A wooden helicopter blade has a hard, heavy spar in front and needs a light rear part to complete its 85 mm chord. The spar is 36 mm wide from the nose, with a flat back. Its root section, 14 mm high, ends 70 mm from the blade bolt; from 160 mm to the tip at 990 mm the back is 11.5 mm high. The bolt itself is 110 mm from the rotor's axis. At 1,300 rpm the rear part is flung outward, and the blade's camber tends to twist its nose down, which this part should cancel. The blade must balance at a quarter of its chord, so every gram here costs more ballast in the nose. It meets rain and spray chemicals. 240 are needed a year.

Low mass so far behind the balance point matters most, so I choose cedar. A long strip with one constant section can be sawn from bevelled stock without moulds, and is painted together with the spar.

The section starts 11.5 mm high, flush with the spar's back from 160 mm outward, and tapers to an edge 1 mm thick. Its underside rises 3.5 mm toward that edge. This upward turn works against the camber's twist.

The inner end is mitred. It starts at 70 mm from the bolt and reaches full chord at about 155 mm, which keeps the root clear and avoids a blunt step in the air.

The strip weighs about 0.1 kg and pulls roughly 1.2 kN. Over a glued face of some 920 x 11.5 mm that is 0.11 MPa, so it needs no fasteners.

The model, in FreeCAD:

```python
"""Trailing edge. From the spar's nose and underside; its inner end is mitred."""

import math
import FreeCAD as App
import Part
from FreeCAD import Vector

ROTOR_R = 1100
BLADE_BOLT = 110
CHORD = 85
ROOT_W = 36
SPAR_BACK = 11.5  # the ash spar is as wide as the root, and this thick where the cedar trailing edge is glued on
TRAILING = [(ROOT_W, 0), (60, 1), (CHORD, 3.5), (CHORD, 4.5), (66, 6.3), (ROOT_W, SPAR_BACK)]  # from the nose and the underside; it turns up, which cancels the camber's moment
TRAILING_MITRE = 60
BLADE_BLEND = (70, 160)


def outline(points):
    """A face through points."""
    return Part.Face(Part.makePolygon(points + points[:1]))


def mitre_x(y):
    """Where the mitre crosses y."""
    return BLADE_BLEND[0] + (y - ROOT_W) * math.tan(math.radians(TRAILING_MITRE))


edge = outline([Vector(0, y, z) for y, z in TRAILING]).extrude(Vector(ROTOR_R - BLADE_BOLT, 0, 0))

low, high = ROOT_W - 10, CHORD + 10
waste = outline([
    Vector(-10, low, -1),
    Vector(mitre_x(low), low, -1),
    Vector(mitre_x(high), high, -1),
    Vector(-10, high, -1),
]).extrude(Vector(0, 0, SPAR_BACK + 2))

result = edge.cut(waste)
Part.show(result)
```
